A push rod steers the right front wheel of a small kart; this part links it to the steel knuckle. One a year.

Datum: kingpin axis at wheel-axle height; x outward, y forward, z up.

- The knuckle offers a 19 mm wide plate, top at z = 12, with an M5 bolt hole at y = −27 and an M4 countersunk hole, screwed from below, at y = 23.
- Its 16 mm stub axle points along +x.
- The rod's M3 ball stud sits 38 mm from the kingpin, 13° inboard of straight ahead, on a face at z = 39.
- The rod pushes or pulls roughly sideways, 6 mm above that face, with up to 240 N at full lock and at most 8 N·m about the kingpin.
- A fixed bracket, 27 mm wide, comes in from −x; the kingpin's head in it reaches z = 29.3. The knuckle swings ±28° round it.
- The tyre's face is at x = 25.

The rod's eye is high and forward, the mounting plate is low, and a fixed bracket stands between them. So the part is a cap over the bracket: a 5 mm roof whose underside at z = 30 clears the kingpin's head by 0.7 mm, open toward the bracket, and ending at x = 21, 4 mm short of the tyre. A slot 16.8 mm wide lets it drop over the stub axle.

One a year would never pay for a mould; powder printing in PA12 makes one without any.

The rod turns the knuckle with up to 8 N·m. Two screws 50 mm apart hold the cap against that: an M5 bolt through a boss behind the kingpin, and an M4 screw into a metal insert ahead of it. The rod's 210 N act 64 mm ahead of the bolt, so the M4 screw takes 210 × 64 / 50, or about 270 N sideways, and the bolt about 60 N the other way.

The rod also runs 33 mm above the plate, and with 240 N tips the cap by up to 8 N·m. The bosses stand on the plate with radii of only 9 and 6 mm, so this pulls on each screw with some 530 N. Round the insert, 5 mm thick and 8 mm long, that is about 4 MPa, which PA12 bears.

The arm is 14 mm wide and 6 mm thick, and its eye stands about 17 mm out of the cap. Those 8 N·m are 210 N across the arm at 38 mm, so in bending it sees 3.6 N·m over 196 mm³, or 18 MPa. The rod runs 9 mm above the arm's middle, so its 240 N also twist the arm with up to 2.2 N·m, or 17 MPa of shear. Together these count as about 35 MPa. Printed PA12 breaks at about 45 MPa, which leaves only 1.3 times in hand: too little for steering, which is loaded again at every turn. So the arm as drawn must change: 9 mm thick (`ARM_T = 9`), down to the roof's underside at z = 30, with an M3 screw 5 mm longer through the ball. Bending then falls to 12 MPa and the twist's shear to 10 MPa, together about 20 MPa, with 2.2 times in hand.

The part in build123d (millimetres):

```python
"""Right steering arm."""

from math import cos, radians, sin
from build123d import *

LEFT, RIGHT = SIDES = (-1, 1)
UP = (Align.CENTER, Align.CENTER, Align.MIN)
DOWN = (Align.CENTER, Align.CENTER, Align.MAX)
CLEAR = {3: 3.4, 4: 4.5, 5: 5.5, 6: 6.6}  # clearance holes, ISO 273
INSERT_HOLE = {3: 4, 4: 5}  # holes for heat-set inserts
STUB_SHOULDER_D = 16
LUG_T = 4
LUG_Z = 8
LUG_BOLT = 27
LUG_NOSE = 23
CAP_X, CAP_Y, CAP_TOP, CAP_WALL, CAP_BOSS_D, CAP_CHAMFER = (-21, 21), 20, 35, 5, 18, 11
ARM_L, ARM_IN, ARM_W, ARM_T, ARM_TOP = 38, 13, 14, 6, 39
ARM_SEAT, NOSE_BOSS_D, NOSE_INSERT_L, FORK_X, FORK_Z, FORK_PLAY, EYE_SPOT = 4, 12, 8, 10, -5, 0.8, (8, 1.5)


def polar(radius, angle):
    return radius * cos(radians(angle)), radius * sin(radians(angle))


def arm_eye(side):
    x, y = polar(ARM_L, 90 + side * ARM_IN)
    return Pos(x, y, ARM_TOP)


side = RIGHT

(inner, outer), eye, seat, rear = CAP_X, arm_eye(side).position, LUG_Z + LUG_T, -LUG_BOLT - CAP_BOSS_D / 2 - 1
plan = [(inner, CAP_CHAMFER - CAP_Y), (-7, rear), (7, rear), (outer, -CAP_Y - 4), (outer, CAP_Y), (inner + CAP_CHAMFER, CAP_Y), (inner, CAP_Y - CAP_CHAMFER)]
with BuildPart() as part:
    with BuildSketch(Plane.XY.offset(CAP_TOP)):
        Polygon(*((side * x, y) for x, y in plan[::side]), align=None)
        fillet(vertices(), 5)
    extrude(amount=-CAP_WALL)
    chamfer(edges().group_by(Axis.Z)[-1], 2)
    with BuildSketch(Plane.XY.offset(FORK_Z)):
        with Locations((side * (outer - 9), 0)):
            RectangleRounded(18, 2 * CAP_Y, 5)
        with Locations((side * (outer - CAP_WALL - 15), 0)):
            RectangleRounded(30, 2 * (CAP_Y - CAP_WALL), 3, mode=Mode.SUBTRACT)
    extrude(amount=CAP_TOP - CAP_WALL - FORK_Z)
    with Locations((0, 0, seat)):
        Box(2 * FORK_X, 2 * CAP_Y, seat - FORK_Z, align=DOWN, mode=Mode.SUBTRACT)
        with Locations((0, -LUG_BOLT)):
            Cylinder(CAP_BOSS_D / 2, CAP_TOP - CAP_WALL - seat, align=UP)
        with Locations((0, LUG_NOSE)):
            Cylinder(NOSE_BOSS_D / 2, CAP_TOP - seat, align=UP)
            Cylinder(INSERT_HOLE[4] / 2, NOSE_INSERT_L + 2, align=UP, mode=Mode.SUBTRACT)
    with BuildSketch(Plane.XY.offset(ARM_TOP)):
        with Locations(Pos(eye.X, eye.Y) * Rot(0, 0, side * ARM_IN) * Pos(0, -12)):
            SlotCenterToCenter(24, ARM_W, rotation=90)
    extrude(amount=-ARM_T)
    with BuildSketch(Plane.YZ.offset(side * (outer - CAP_WALL / 2))):
        with Locations((0, FORK_Z)):
            SlotCenterToCenter(2 * abs(FORK_Z), STUB_SHOULDER_D + FORK_PLAY, rotation=90)
    extrude(amount=CAP_WALL, both=True, mode=Mode.SUBTRACT)
    with Locations((0, -LUG_BOLT, CAP_TOP)):
        CounterBoreHole(CLEAR[5] / 2, 5.5, CAP_TOP - seat - ARM_SEAT)
    with Locations(eye):
        Hole(CLEAR[3] / 2)
        with Locations((0, 0, -ARM_T)):
            Cylinder(EYE_SPOT[0] / 2, EYE_SPOT[1], align=UP, mode=Mode.SUBTRACT)

result = part.part
```
